The outer ring of a 160 mm support bearing floats in a bracket, 0.8 mm below the bracket's outer face, and needs something to keep it and its grease in and dirt out. The face has eight M5 threads on a 174 mm circle and a fixed 10 mm stop pin at 92 mm radius, midway between two of the threads; a rotating clamp ring of 139 mm diameter passes through the middle, and 7.2 mm above the face a rotating disc begins, of which a sector reaches 95 mm radius and stops against the pin. A guard around it has an opening of 196 mm, the load is only the friction of the floating ring, and 300 are used a year.

With almost no load and little height, a flat ring is enough: C45, 3 mm thick and laser cut. Under button-head M5 screws, 2.75 mm high, the stack reaches 5.75 mm and leaves about 1.4 mm to the rotating disc.

The bore is 140 mm, half a millimetre clear of the clamp ring all round. This narrow gap holds grease without rubbing, as long as this ring is centred. The screws don't do that: this ring can shift by 0.25 mm on its M5 screws in 5.5 mm holes, and the clamp ring by as much on its M4 screws in 4.5 mm holes, which together uses up the gap. The clamp ring's screws also hold the rotating disc, which hides the gap, so centre this ring before the clamp ring goes on: fix a dial gauge to the shaft, turn the shaft through its travel, and shift the ring until the reading on its bore varies by no more than 0.1 mm, then tighten its screws. The ring is then at most 0.11 mm off the axis, and even with the clamp ring shifted by its full 0.25 mm, 0.14 mm of the gap stays open. Once the disc is on, turn the shaft through its travel again and check that nothing rubs. The ring covers the bearing, but the 0.8 mm below it stays free, so the outer ring can still move as the shaft grows with heat.

The rim is 190 mm across and fits inside the guard's opening. The 11 mm hole for the stop pin breaks through the rim and leaves an open notch, which does no harm because the eight screws hold the ring flat.

CAD program (build123d, mm):

```python
"""Bearing cover."""

from collections import namedtuple
from build123d import *

FLIP = Rot(180, 0, 0)
ABOVE, BELOW = (Align.CENTER, Align.CENTER, Align.MIN), (Align.CENTER, Align.CENTER, Align.MAX)
CLEAR = {3: 3.4, 4: 4.5, 5: 5.5, 6: 6.6, 8: 9, 10: 11, 12: 13.5}
BOSS_R = 70
COVER_T = 3
COVER_PCD = 174
DOG_R = 95
STOP_R = 92
STOP_D = 10
Holes = namedtuple("Holes", "kind places d depth pitch", defaults=[0])


def level(z):
    return Pos(0, 0, z)


def turn(angle):
    return Rot(0, 0, angle)


def ring(on, circle, count, start=0):
    return [on * turn(start + 360 * k / count) * Pos(circle / 2, 0) for k in range(count)]


def lifted(places, by, flip=False):
    return [p * level(by) * (FLIP if flip else Pos()) for p in places]


def drilled(places, d, depth):
    return Holes("drill", places, d, depth)


def tap_drill(h):
    """Diameter and depth of the hole under a thread."""
    return round((h.d - h.pitch) * 20) / 20, h.depth + 2 * h.pitch


def cut(holes):
    for h in holes:
        with Locations(h.places):
            Cylinder(h.d / 2, h.depth, align=BELOW, mode=Mode.SUBTRACT)
            if h.kind == "tap":
                core, depth = tap_drill(h)
                Cylinder(core / 2, depth, align=BELOW, mode=Mode.SUBTRACT)
            if h.kind == "chamfer":
                Cone(h.d / 2, h.d / 2 + h.depth, h.depth, align=BELOW, mode=Mode.SUBTRACT)
        if h.kind == "gallery":
            with Locations(lifted(h.places, -h.depth, flip=True)):
                Cone(h.d / 2, 0, 0.3 * h.d, align=ABOVE, mode=Mode.SUBTRACT)


COVER_SCREWS = ring(Pos(), COVER_PCD, 8, 22.5)
STOP_PIN = [Pos(STOP_R, 0)]
bore = 2 * BOSS_R
rim = 2 * DOG_R
thick = COVER_T
holes = [drilled(lifted(COVER_SCREWS, COVER_T), CLEAR[5], COVER_T), drilled(lifted(STOP_PIN, COVER_T), STOP_D + 1, COVER_T)]

with BuildPart() as flat:
    with BuildSketch():
        Circle(rim / 2)
        Circle(bore / 2, mode=Mode.SUBTRACT)
    extrude(amount=thick)
    cut(holes)

result = flat.part
```
